Inside a powered digit, a small gearmotor drives a worm that stands square to it. One piece must hold both in line. Datum: the knuckle's axis; x to the fingertip, z to the palm, y across.

- Gearmotor: face at x = 17.4, axis at z = -6.5, with a threaded nose M5.5 x 0.5, 2 mm long. It passes on up to 0.15 N m.
- Worm: axis at x = 11, y = 0. Its foot journal is 1.96 mm in diameter, from z = -11.4 to -9.8. A sleeve on it brings up to 130 N toward the back at z = -10.2. A separate cap carries its head. The worm must drop in from the palm side.
- Housing pocket: 8.7 mm wide, z = -11.55 to 4.4, from x = 8.2 to 15.4. Corners are R 2.55 at the back and R 1.75 at the palm.
- The next tube starts at x = 15.4, where it has a recess of the same section as the pocket, 2.05 mm deep. It must be centred on the housing.
- A countersunk M1.6 screw comes through the housing's back at x = 13.5 and may reach z = -10.4.
- Greased. 750 a year.

The bevel gears between motor and worm mesh well only if both axes sit in one piece, so I make an L. An upright wall carries the motor's nose, and a foot carries the worm's end. The palm side stays open, and the worm drops in there.

Phosphor bronze lets the worm's journal and sleeve run directly on the foot, without bushes. The piece is milled from bar; the journal's 2 mm hole is reamed and the M1.6 hole tapped in a jig.

The wall is 2 mm thick, the full length of the nose's thread, and leaves 1.55 mm of metal on each side of it. It stands wholly beyond the housing's end at x = 15.4, and so centres the tube. The foot is 1.3 mm thick. That is thin for 130 N, but the M1.6 screw draws it onto the housing's back wall, so it is squeezed rather than bent. The outline is 8.6 mm wide and fits the pocket with 0.05 mm of play a side.

The part in build123d (millimetres):

```python
"""Gear support. Carries the gearhead and the worm's foot, and pilots the tube on the housing; the worm drops in from above"""

from build123d import *

X = Vector(1, 0, 0)
Z = Vector(0, 0, 1)
CUT = Mode.SUBTRACT
MODULE = 0.6
WHEEL_TEETH = 25
WHEEL_R = MODULE * WHEEL_TEETH / 2
WORM_PITCH_D, WORM_LENGTH = 7, 5  # one start, self-locking
WORM_X = WHEEL_R + WORM_PITCH_D / 2
BEVEL_APEX = 4
MOTOR_Z = -WORM_LENGTH / 2 - BEVEL_APEX
NOSE_D = 5.5
NOSE_LENGTH = 2
JOURNAL_D = 2
SUPPORT_W, SUPPORT_TOP, SUPPORT_BOTTOM, SUPPORT_R = 8.6, 4.35, -11.5, (2.5, 1.7)
SUPPORT_ARM = 1.3
SUPPORT_REAR = 8.2
SUPPORT_SCREW_X, SUPPORT_SCREW = 13.5, (1.6, 2.2, 2.8)  # thread, length and head; its hole also takes the grease
SEAM_X = 15.4
MOTOR_X = SEAM_X + NOSE_LENGTH


def block(x0, x1, y0, y1, z0, z1, mode=Mode.ADD):
    with Locations(((x0 + x1) / 2, (y0 + y1) / 2, (z0 + z1) / 2)):
        Box(abs(x1 - x0), abs(y1 - y0), abs(z1 - z0), mode=mode)


def rod(start, way, d, length, mode=Mode.ADD):
    add(Solid.make_cylinder(d / 2, length, Plane(start, z_dir=way)), mode=mode)


def bore(start, way, d, length):
    rod(start, way, d, length, CUT)


def across(x):
    return Plane.YZ.offset(x)


def outline(corners):
    """A face from corners (u, v) or (u, v, radius)."""
    face = Face(Wire.make_polygon([c[:2] for c in corners]))
    for u, v, radius in (c for c in corners if len(c) > 2):
        face = face.fillet_2d(radius, [face.vertices().sort_by_distance((u, v, 0))[0]])
    return face if face.normal_at().Z > 0 else -face


def support_section(more=0):
    half, (back, palm) = SUPPORT_W / 2 + more, (r + more for r in SUPPORT_R)
    return outline([(-half, SUPPORT_BOTTOM - more, back), (half, SUPPORT_BOTTOM - more, back), (half, SUPPORT_TOP + more, palm), (-half, SUPPORT_TOP + more, palm)])


sill = SUPPORT_BOTTOM + SUPPORT_ARM
with BuildPart() as part:
    extrude(across(SUPPORT_REAR) * support_section(), MOTOR_X - SUPPORT_REAR)
    block(0, SEAM_X, -SUPPORT_W, SUPPORT_W, sill, SUPPORT_TOP, CUT)
    bore((SEAM_X, 0, MOTOR_Z), X, NOSE_D, NOSE_LENGTH)
    bore((WORM_X, 0, sill), -Z, JOURNAL_D, SUPPORT_ARM)
    bore((SUPPORT_SCREW_X, 0, sill), -Z, SUPPORT_SCREW[0], SUPPORT_ARM)

result = part.part
```
